The stator of a ten-pole motor turning at 4,500 rpm needs a 70 mm stack of sheets that carries twelve coils, each of 28 turns of 1 mm wire wound in place by needle. The stack is shrunk into an aluminium bore of 90 H7 and must stay tight at 110 °C; one axial groove in that bore, 4.7 wide and 1.55 deep, sets its angle. Inside turns a rotor of 48.6 mm. Insulators plug into each end face with 2.4 mm pegs on an 84 mm circle, one behind each coil. Peak torque is 9.6 N m. At 4,000 motors a year, this comes to 800,000 sheets.

Five pole pairs at 75 turns a second make 375 Hz, so the iron must be thin: 0.35 mm M270-35A, 200 sheets to a stack. At 800,000 a year a progressive die is the obvious tool, and two of the peg holes serve as its pilots.

The sheet is one closed ring, so the bore has no seams. The 50 mm bore leaves 0.7 mm to the rotor. Teeth are 7 mm wide. The ring behind the slots is 4.7 mm at its thinnest, more than the half tooth width that its share of the flux needs.

The slot mouth is 2.5 mm, so the needle can lay the wire. The outside is 90.18 mm: after the bore's 0.035 tolerance and 0.09 mm of extra growth at 110 °C, about 0.05 mm of press remains. A tab 4 mm wide stands 1.1 mm out into the groove.

The part in build123d (millimetres):

```python
"""Stator lamination. One ring, wound by needle; such stators are often twelve segments, wound apart and welded"""

import math
from build123d import *

TAB_W = 4
TAB_H = 1.2
STATOR_D = 90
STATOR_BORE = 50
STATOR_SHRINK = 0.18  # the bore outgrows the stack by 0.001 a kelvin: the loosest fit is 0.05 tight at 110 C, and holds to 160 C
SHEET_T = 0.35
SLOTS = 12
TOOTH_W, TOOTH_NECK, TOOTH_ROOT = 7, 27.5, 39  # neck and root: from the axis, along the tooth
SLOT_MOUTH, MOUTH_END, SLOT_R = 2.5, 26, 0.5
PEG_CIRCLE = 84
PEG_HOLE_D = 2.5


def slot_corners():
    """Corners of the slot that lies on +x, from its mouth round to its mouth."""
    half = 180 / SLOTS
    on_tooth = lambda u: tuple(Vector(u, TOOTH_W / 2).rotate(Axis.Z, -half))[:2]
    side = [(STATOR_BORE / 2 - 1, -SLOT_MOUTH / 2), (MOUTH_END, -SLOT_MOUTH / 2), on_tooth(TOOTH_NECK), on_tooth(TOOTH_ROOT)]
    return side + [(TOOTH_ROOT / math.cos(math.radians(half)), 0)] + [(x, -y) for x, y in side[::-1]]


def slot_outline():
    with BuildSketch() as slot:
        Polygon(*slot_corners(), align=None)
        fillet(slot.vertices().filter_by(lambda v: v.X > MOUTH_END + 0.1), SLOT_R)
    return slot.sketch


slot = slot_outline()
with BuildPart() as lamination:
    with BuildSketch():
        Circle((STATOR_D + STATOR_SHRINK) / 2)
        RectangleRounded(TAB_W, STATOR_D / 2 + TAB_H, SLOT_R, align=(Align.CENTER, Align.MAX))
        Circle(STATOR_BORE / 2, mode=Mode.SUBTRACT)
        with PolarLocations(0, SLOTS, 180 / SLOTS):
            add(slot, mode=Mode.SUBTRACT)
        with PolarLocations(PEG_CIRCLE / 2, SLOTS):
            Circle(PEG_HOLE_D / 2, mode=Mode.SUBTRACT)
    extrude(amount=SHEET_T)

result = lamination.part
```
